- Upper cover over a spraying drone's electronics, 3,000 a year.
- Datum: top of the front frame beam, on its centreline; f forward, y sideways, h up.
- Lower cover: meets it at h -10 along (f, y) = (205, 78), (170, 118), (50, 164), (22, 164), and mirrored.
- Support posts: tops at h 58, at (121, ±86) and (40, ±120). 3.5 mm tapping screws come up through them, driven with the lower cover off.
- Forward lidar: body 128 mm wide up to h 39; its window, 104 mm wide, stands out to f 213.
- Flight controller with fan: to h 56, centred at f 73.
- Power modules: beside it at (58, ±75), with plugs and leads up to h 63.
- Behind, the beam and its leads pass under, up to h 30.
- Antenna posts: 45° corners from (30, ±158) to (10, ±138).
- Antennas on these posts: base plates from h 112 up, over f -36 to 30 and y ±138 to ±198, with corners rounded at 9 to 12 mm.
- Rain, hosing, sun and the airstream. Must lift off for service.

The cover has to shed water, survive handling and come off easily. A single PC-ABS moulding, 2.4 mm thick, does that.

I build it from flat facets with 9 mm rounded edges. Every side leans inward, so it leaves a simple two-part mould that parts at the rim, without slides. The roof rises toward the rear, over the controller and the power leads. The rear corners are cut at 45° and run about 3 mm clear of the antenna posts.

Four bosses reach down from the roof to the posts at h 58. Each has a 2.8 mm hole for a tapping screw from below, so no screw hole opens upward to the rain.

The front opening is 130 mm wide at the top and widens toward the rim; the lidar looks out through it. A second opening, up to h 34, straddles the beam and harness. Both start at the rim, so the mould forms them directly and the cover lifts clear of the lidar and the leads. It does not lift straight off, though: the antennas' base plates overhang its rear corners by up to 6 mm. With the lower cover off and the four screws out, raise it 25 mm, move it 12 mm forward, then lift it away.

The model, in FreeCAD:

```python
"""Nose cover, drawn in the aircraft's axes: x aft, z up. The brief's datum lies at x = -272, z = 572, so f = -272 - x and h = z - 572."""

import math
import FreeCAD as App
import Part
from FreeCAD import Vector

COVER_WALL = 2.4
RIM_Z = 562
RIM = [(-477, 78), (-442, 118), (-322, 164), (-294, 164)]
WINDOW_Y, WINDOW_Z = 65, (532, 612)
NOSE_POSTS, NOSE_POST_TOP = [(x, s * y) for x, y in ((-393, 86), (-312, 120)) for s in (-1, 1)], 630
Z = Vector(0, 0, 1)
SIDES = (-1, 1)


def tan(a):
    return math.tan(math.radians(a))


def pad(corners, along):
    """An outline extruded along a vector."""
    points = [Vector(*c) for c in corners]
    return Part.Face(Part.makePolygon(points + points[:1])).extrude(along)


def peg(spot, z0, z1, d, draft):
    """Round boss or cored hole from z0 up to z1; it narrows on the way by the draft."""
    length = z1 - z0
    return Part.makeCone(d / 2, d / 2 - length * tan(draft), length, Vector(spot[0], spot[1], z0))


def facet(a, b, c=None):
    """A plane through three points, or through two points (x, z) and across the aircraft."""
    if c:
        a, b, c = Vector(*a), Vector(*b), Vector(*c)
    else:
        a, b, c = Vector(a[0], 0, a[1]), Vector(b[0], 0, b[1]), Vector(a[0], 1, a[1])
    normal = (b - a).cross(c - a)
    normal.normalize()
    return a, normal


def faceted(facets, inside, inset=0.0, radius=0.0):
    """The convex body round the point inside, bounded by the facets and their mirror images, with rounded edges."""
    body = Part.makeBox(2000, 2000, 2000, inside - Vector(1000, 1000, 1000))
    core = max(radius, inset)
    for point, normal in facets:
        normal = normal * math.copysign(1, normal.dot(point - inside))
        for s in SIDES if abs(normal.y) > 1e-6 else (1,):
            n = Vector(normal.x, s * normal.y, normal.z)
            base = Vector(point.x, s * point.y, point.z) - n * core
            body = body.cut(Part.makeCylinder(3000, 3000, base, n)).Solids[0]
    if core > inset:
        skin = body.makeOffsetShape(core - inset, 1e-4, inter=True, join=0)
        body = Part.makeSolid(skin.Shells[0])
    return body


def on_rim(k, z=RIM_Z):
    return RIM[k][0], RIM[k][1], z


NOSE_SIDE = facet(on_rim(1), on_rim(2), (-436, 103, 628))
NOSE_FACETS = [facet((RIM[0][0], RIM_Z), (-470, 628)), facet(on_rim(0), on_rim(1), (-470, 68, 628)), NOSE_SIDE, facet(on_rim(2), on_rim(3), (-310, 152, 640)),
               facet((-312, 164, RIM_Z), (-236, 88, RIM_Z), (-240, 84, 697)), facet((-243, RIM_Z), (-246, 697)), facet((-436, 103, 628), (-312, 149, 642), (-262, 70, 696)),
               facet((-470, 68, 627), (-436, 103, 628), (-350, 45, 678)), facet((-470, 628), (-350, 678)), facet((-350, 678), (-250, 700)), (Vector(0, 0, RIM_Z - 30), Z)]


def nose_body(inset=0.0):
    nose = faceted(NOSE_FACETS, Vector(-350, 0, 600), inset, 9)
    below = Part.makeBox(600, 600, 200, Vector(-650, -300, RIM_Z - 200))
    return nose.cut(below)


def roof(x, y):
    """Height of the nose cover's inner face over a point."""
    return min((p - Vector(x, abs(y), 0)).dot(n) / n.z - COVER_WALL / abs(n.z) for p, n in NOSE_FACETS[6:10])


cover = nose_body().cut(nose_body(COVER_WALL))

mid_wall = nose_body(COVER_WALL / 2)
for p in NOSE_POSTS:
    boss = peg(p, NOSE_POST_TOP, roof(*p) + 6, 6.8, -0.5).common(mid_wall)
    boss = boss.cut(peg(p, NOSE_POST_TOP, roof(*p) - 1, 2.8, 0.5))
    cover = cover.fuse(boss)

window = pad([(-490, -WINDOW_Y - 8, RIM_Z - 1), (-490, -WINDOW_Y, WINDOW_Z[1]), (-490, WINDOW_Y, WINDOW_Z[1]), (-490, WINDOW_Y + 8, RIM_Z - 1)], Vector(35, 0, 0))
window = window.makeFillet(9, [e for e in window.Edges if e.BoundBox.XLength > 1 and e.CenterOfMass.z > WINDOW_Z[1] - 1])
cover = cover.cut(window)

# over the beam and the harness
opening = pad([(-304, -180, RIM_Z - 1), (-302, -180, 606), (-220, -180, 606), (-220, -180, RIM_Z - 1)], Vector(0, 360, 0))
opening = opening.makeFillet(5, [e for e in opening.Edges if e.BoundBox.YLength > 1 and e.CenterOfMass.z > 605 and e.CenterOfMass.x < -301])
cover = cover.cut(opening)

result = cover.removeSplitter()
Part.show(result)
```
